An upright bracket for a welding table has three welded plates: a back, a foot and this side plate, which keeps them square. The datum is its lower rear corner.

- Looking from the back towards the toe, it is on the left. Its outer face is a working face.
- The back plate is welded inside along the rear edge, 15 mm thick and 300 mm high. The foot is welded along the lower edge, 15 mm thick, to 175 mm forward. Both need support over their full length.
- Lock bolts fix other 15 mm fittings to the outer face: 27.95 mm shank, grip 29.1 to 31 mm in total, balls bearing on a 45° seat inside.
- Holes lie on 50 mm steps from the datum. A fitting held by two bolts 100 mm apart must be able to swing through 90°.
- A clamp in one hole gives 472 Nm.
- 400 a year.

The back and foot fix two straight edges, 300 and 175 mm long. The rest of the outline follows the holes.

A pivot bore sits 50 mm from both edges. Round it runs a 90° arc slot of 100 mm radius, so a fitting on two bolts can swing from level to upright. Two more bores stand above, 200 and 250 mm up. The front edge follows the slot at 125 mm radius, then runs straight and tangent to a top 50 mm wide. This leaves 11 mm of steel outside the slot and beside the top bore, and cuts off the corner that no hole needs.

The plate is 15 mm S355, to suit the bolts' grip and to weld well. It is laser cut, with the bores and slot left at 26 mm, welded to its neighbours and stress relieved. Then the outer face and the rear, lower and top edges are milled square, because welding pulls them out. The bores and slot are milled to 28 mm in the same setting as the outer face: the bolts' shanks have only 0.05 mm of play, which laser cutting doesn't hold in 15 mm plate. Holes have 1 mm chamfers outside and 2 mm ball seats inside. It is blackened.

The part in OpenSCAD (millimetres):

```openscad
// Left gusset, lying on its inner face: the lower rear corner is at the origin, up is +y and the toe points to -x.

$fn = 180;

BORE = 28;
PITCH = 100;
PLATE = 15;
SINK = 1;
BALL_SEAT = 2;  // the chamfer behind each bore and slot, on which a bolt's balls bear
STEP = PITCH / 2;
MARGIN = PITCH / 4;
SWING = PITCH + MARGIN;  // rim round an arc slot
ANGLE_H = 300;
ANGLE_FOOT = STEP + SWING;
SLANT = 30;
eps = 0.01;

// Half the section of a bore or slot: a lead-in for the O-rings on the bolts' shanks, and behind it the seat for their balls.
module sink() {
    r = BORE / 2;
    polygon([
        [0, -eps],
        [r + BALL_SEAT + eps, -eps],
        [r, BALL_SEAT],
        [r, PLATE - SINK],
        [r + SINK + eps, PLATE + eps],
        [0, PLATE + eps]
    ]);
}

module bore() {
    rotate_extrude() sink();
}

// Quarter-turn slot round the origin, with round ends.
module arc_slot() {
    rotate_extrude(angle = 90)
        translate([PITCH, 0]) {
            sink();
            mirror([1, 0]) sink();
        }
    for (a = [0, 90])
        rotate([0, 0, a]) translate([PITCH, 0, 0]) bore();
}

module right_gusset() {
    difference() {
        linear_extrude(PLATE)
            polygon(concat(
                [for (a = [0:2:SLANT]) [STEP + SWING * cos(a), STEP + SWING * sin(a)]],
                [[STEP, ANGLE_H], [0, ANGLE_H], [0, 0], [ANGLE_FOOT, 0]]
            ));
        for (y = [STEP, ANGLE_H - PITCH, ANGLE_H - STEP])
            translate([STEP, y, 0]) bore();
        translate([STEP, STEP, 0]) arc_slot();
    }
}

mirror([1, 0, 0]) right_gusset();
```
